The aircraft, 250 g plus a 40 g load, stands on this tray, which also houses the video module and the load release. Coordinates are x left, y aft, z up; the keel it closes against is flat at z 10.

Fixing bosses on the keel end at z 4.1, at (±13.6, −17) and (±13.6, 23). The video module, 20 × 24, has its underside at z 6.6, centred at (0, −18), with holes at (7.8, −27.6) and (−7.8, −8.4). Its 5.4 mm lens looks down from z 2, and it gives off 1.5 W. The release servo is 13 wide, from y 5 to 26. Its ears, 4 above its base, lie at z 6.6, at (8.6, 10) and (−8.6, 17). It draws a 2 mm pin aft by 5 from y −3, on x 0, z 6.2. A ring of up to 18 mm, 2 mm thick, hangs on that pin.

A camera ahead swings down to z 0.3 and must clear the ground by 5 mm. Rubber pads 1.5 thick go under the tray. A hard landing may put 10 N on one support. Yearly need: 60,000.

To clear the camera by 5 mm the ground must lie at z −4.7 or lower, and to clear the largest ring at −8.8 or lower. I put it at −9: a tray floor at z 1.5, four legs 9 mm long and the 1.5 mm pads. The legs are hollow cones with walls of about 1 mm, moulded with the tray in ABS. Their draft of 4° makes the roots 7.3 mm across, which still fit on the tray's floor; 6° would make them 7.9 mm. 10 N sideways at the ground bends a leg's root with 10 × 10.5 = 105 N mm. On a section modulus of 28.4 mm³ that is 3.7 MPa.

The load's slot is 20.6 × 3 mm at the top, with a wall all round. The pin lies in a notch in the front and rear walls, so the tray carries the load and the servo only slides the pin. The notches are open upward, which lets the mould's core draw and the pin be laid in from above.

The largest ring sets the length of the legs. An 18 mm ring hangs from z 9.2 down to −8.8 and can rise only 0.8 before it meets the keel. Legs of 6 mm would do for the camera, but with the ground at −6 the loaded aircraft would stand on its ring, 2 mm too high. With the ground at −9 the ring hangs 0.2 mm clear, and its 0.8 mm of rise takes up what the pads give.

Bosses stand at z 6.6 for module and servo. Fourteen slots let air through the floor, and a raised ring guards the lens window. The tray's screw heads sit in wells.

CAD program (CadQuery, mm):

```python
"""Belly tray. Covers the video board and the drop latch, and stands on four hollow legs"""

import math
import cadquery as cq

WALL = 1.1
CORNER, ROOT = 0.5, 0.3  # radii inside: where walls meet, and at the roots of ribs
SHELL_SCREW = {"clear": 2.0, "well": 3.9}
SMALL_SCREW = {"pilot": 1.1, "boss": 3.2}
KEEL = 10
PIN_GUIDE = 2.2
TRAY_Z, TRAY_TOP, TRAY_BOTTOM = 1.5, [(17, -37), (21.5, -32.5), (21.5, 36), (17.5, 40)], [(15, -34), (17.6, -31.4), (17.6, 34.6), (15.2, 37)]
TRAY_GATE = (3, 1)  # width and depth, on a pad at the rear wall
TRAY_SCREWS = [(13.6, -17), (13.6, 23)]
FEET = [(13.6, -29.6), (10, 32.8)]
LEG_H, LEG_D, LEG_DRAFT = 9, 6, 4  # an 18 mm ring on the latch pin clears the ground by 0.2; the tilting camera by 9.3, or by 13 degrees of pitch
VENTS, VENT = [-10 + 3.4 * k for k in range(7)], (3.4, 1.6)
VIDEO_AT = (0, -18, 6.6)
VIDEO_SCREWS = [(7.8, -27.6), (-7.8, -8.4)]
FLOW_D = 5.4
DROP_Z = 6.2
DROP_SLOT = (20.6, 3)
SERVO_SCREWS = [(8.6, 10), (-8.6, 17)]
SERVO_EAR_Z = 6.6


def both(points):
    """Points of the left side with their twins on the right; a half outline becomes a whole one."""
    return [*points, *((-p[0], *p[1:]) for p in reversed(points))]


def facets(bottom, z0, top, z1):
    """The faceted body between two outlines with parallel sides."""
    low, high = [(*p, z0) for p in bottom], [(*p, z1) for p in top]
    sides = [[low[i - 1], low[i], high[i], high[i - 1]] for i in range(len(low))]
    faces = [cq.Face.makeFromWires(cq.Wire.makePolygon(ring, close=True)) for ring in (low, high, *sides)]
    return cq.Workplane(obj=cq.Solid.makeSolid(cq.Shell.makeShell(faces)))


def slab(width, depth, z0, z1, draft):
    """A drafted block about the z axis that narrows from z0 toward z1; its size holds at z0."""
    by = 2 * abs(z1 - z0) * math.tan(math.radians(draft))
    return (
        cq.Workplane(origin=(0, 0, z0))
        .rect(width, depth)
        .workplane(offset=z1 - z0)
        .rect(width - by, depth - by)
        .loft(ruled=True)
    )


def posts(points, z0, z1, d, draft=0.8):
    """Drafted bosses from their root z0 to their tip z1, or cored holes from mouth to floor; d holds at z1."""
    height = abs(z1 - z0)
    root = d / 2 + height * math.tan(math.radians(draft))
    way = cq.Vector(0, 0, math.copysign(1, z1 - z0))
    return cq.Workplane().newObject(
        [cq.Solid.makeCone(root, d / 2, height, cq.Vector(x, y, z0), way) for x, y in points]
    )


def holes(points, z0, z1, d):
    return cq.Workplane(origin=(0, 0, z0)).pushPoints(points).circle(d / 2).extrude(z1 - z0)


def circles(body, z):
    """The round edges of a body at height z."""
    return body.edges("%CIRCLE").filter(lambda e: abs(e.Center().z - z) < 0.01)


TRAY_BOSS_Z = TRAY_Z + 1.5 + WALL
floor, (across, along) = TRAY_Z + WALL, DROP_SLOT
vent_x, rear, (wide, deep) = TRAY_SCREWS[0][0], TRAY_TOP[-1][1], TRAY_GATE

part = facets(both(TRAY_BOTTOM), TRAY_Z, both(TRAY_TOP), KEEL).faces(">Z").shell(-WALL)
part = part.edges().filter(lambda e: TRAY_Z + 0.5 < e.BoundingBox().zmin < KEEL - 0.5).fillet(CORNER)
pad = cq.Workplane(origin=(0, rear - 0.4, KEEL - deep - 0.2)).rect(wide + 1, 0.8).extrude(deep + 0.2)
part = part.union(pad)  # keeps the gate off the rim

# Hollow legs
part = part.union(posts(both(FEET), TRAY_Z + 0.2, TRAY_Z - LEG_H, LEG_D, LEG_DRAFT))
part = circles(part, TRAY_Z).fillet(ROOT)
leg_floor = TRAY_Z - LEG_H + WALL
part = part.cut(posts(both(FEET), floor + 0.1, leg_floor, LEG_D - 2 * WALL + 0.2, LEG_DRAFT))
part = circles(part, leg_floor).fillet(CORNER)

# Vented ribs, and a ring that guards the flow camera
part = part.union(posts([VIDEO_AT[:2]], TRAY_Z + 0.2, TRAY_Z - 0.6, FLOW_D + 4.4, 30))
rib_w, rib_l = 5.8, VENTS[-1] - VENTS[0] + 4.8
by = 0.8 * math.tan(math.radians(10))
rib_root = cq.Sketch().rect(rib_w, rib_l).vertices().fillet(2)
rib_tip = cq.Sketch().rect(rib_w - 2 * by, rib_l - 2 * by).vertices().fillet(2 - by)
rib = (
    cq.Workplane(origin=(vent_x, (VENTS[0] + VENTS[-1]) / 2, TRAY_Z + 0.2))
    .placeSketch(rib_root, rib_tip.moved(cq.Location(cq.Vector(0, 0, -0.8))))
    .loft(ruled=True)
)
part = part.union(rib).union(rib.mirror("YZ"))
vents = (
    cq.Workplane()
    .pushPoints([(x, y) for x in (vent_x, -vent_x) for y in VENTS])
    .rect(*VENT)
    .extrude(floor + 0.2)
)
part = part.cut(vents)

# Slot for the load's loop: the latch pin lies in a notch of each wall
part = part.union(slab(across + 2 * WALL, along + 2 * WALL, floor - 0.5, KEEL - 0.6, 0.6))
reach_x, reach_y = across / 2 + WALL + 0.1, along / 2 + WALL + 0.1
part = part.edges(
    cq.selectors.BoxSelector((-reach_x, -reach_y, floor - 0.01), (reach_x, reach_y, floor + 0.01))
).fillet(ROOT)
part = part.cut(slab(across, along, KEEL, 0, 0.6))
notch = (
    cq.Workplane("XZ")
    .moveTo(-PIN_GUIDE / 2, DROP_Z)
    .threePointArc((0, DROP_Z - PIN_GUIDE / 2), (PIN_GUIDE / 2, DROP_Z))
    .lineTo(PIN_GUIDE / 2 + 0.2, KEEL)
    .lineTo(-PIN_GUIDE / 2 - 0.2, KEEL)
    .close()
    .extrude(4, both=True)
)
part = part.cut(notch)

# Bosses for the video board and the servo, wells for the tray's own screws, the flow camera's window
for screws, z in ((VIDEO_SCREWS, VIDEO_AT[2]), (SERVO_SCREWS, SERVO_EAR_Z)):
    part = part.union(posts(screws, floor - 0.5, z, SMALL_SCREW["boss"]))
part = circles(part, floor).filter(lambda e: abs(e.radius() - SMALL_SCREW["boss"] / 2) < 0.1).fillet(ROOT)
for screws, z in ((VIDEO_SCREWS, VIDEO_AT[2]), (SERVO_SCREWS, SERVO_EAR_Z)):
    part = part.cut(holes(screws, floor - 0.1, z + 1, SMALL_SCREW["pilot"]))
part = (
    part.union(holes(both(TRAY_SCREWS), floor - 0.5, TRAY_BOSS_Z, SHELL_SCREW["well"] + 1.6))
    .cut(holes(both(TRAY_SCREWS), TRAY_Z - 1, TRAY_BOSS_Z - WALL, SHELL_SCREW["well"] - 0.3))
    .cut(holes(both(TRAY_SCREWS), 0, KEEL, SHELL_SCREW["clear"]))
    .cut(posts([VIDEO_AT[:2]], TRAY_Z - 0.7, floor + 0.1, FLOW_D + 0.4, 30))
)

result = part
```
